A 20 mm hose for the gripper runs along the top of a robot's forearm, and this duct guards it from sheet edges and keeps it from flapping. The forearm has three flat pads 170 mm apart, each with two M10 threads 45 mm apart across the arm, and at both ends a coupling pushes in with a barbed body 66 × 26 mm and 20 mm deep. Measured from the first pad's centre, the duct should start about 30 mm behind it and end about 430 mm ahead; it moves with the arm in oil mist, and 3,000 are built a year.

The coupling's body sets the inside at 66 × 26 mm, and 2 mm walls make that a 70 × 30 mm box section. In 6063-T6 this is sawn to 460 mm, drilled in a jig and anodised. A folded steel tray would need a lid and weigh more out on the arm.

Six M10 screws hold it through 11 mm holes in the floor. Above each, an 18 mm hole in the roof lets the 16 mm head and its key through, so the section stays closed elsewhere.

Two clearances matter inside. The paired screw heads leave 29 mm between them, enough for the 20 mm hose. The first pair sits 32.5 mm from the end, so its heads begin 24.5 mm in and clear the 20 mm coupling. The sawn ends are brushed to take off burrs.

The part in CadQuery (millimetres):

```python
"""Hose duct. x runs along the forearm from the elbow's axis, and the first pad's centre is at x = 422.5; z = 0 is the duct's underside, which lies on the pads, FOREARM_TOP above the forearm's axis."""

import cadquery as cq

CLEARANCE = {3: 3.4, 4: 4.5, 5: 5.5, 6: 6.6, 8: 9, 10: 11, 12: 13.5, 16: 17.5}

FOREARM_PAD_X = [422.5 + 170 * k for k in range(3)]
FOREARM_PADS = [(x, y) for x in FOREARM_PAD_X for y in (-22.5, 22.5)]
DUCT, DUCT_WALL, DUCT_CORNER, DUCT_ENDS = (70, 30), 2, 3, (390, 850)
DUCT_BOLTS = CLEARANCE[10]  # screws
DUCT_ACCESS = 18  # driver holes

start = cq.Workplane("YZ", origin=(DUCT_ENDS[0], 0, DUCT[1] / 2))
length = DUCT_ENDS[1] - DUCT_ENDS[0]

bore = (
    start.rect(DUCT[0] - 2 * DUCT_WALL, DUCT[1] - 2 * DUCT_WALL)
    .extrude(length)
    .edges("|X")
    .fillet(DUCT_CORNER - DUCT_WALL)
)
screws = cq.Workplane("XY").pushPoints(FOREARM_PADS).circle(DUCT_BOLTS / 2).extrude(DUCT_WALL)
driver_holes = (
    cq.Workplane("XY", origin=(0, 0, DUCT[1]))
    .pushPoints(FOREARM_PADS)
    .circle(DUCT_ACCESS / 2)
    .extrude(-DUCT_WALL)
)

duct = (
    start.rect(*DUCT)
    .extrude(length)
    .edges("|X")
    .fillet(DUCT_CORNER)
    .cut(bore)
    .cut(screws)
    .cut(driver_holes)
)

result = duct
```
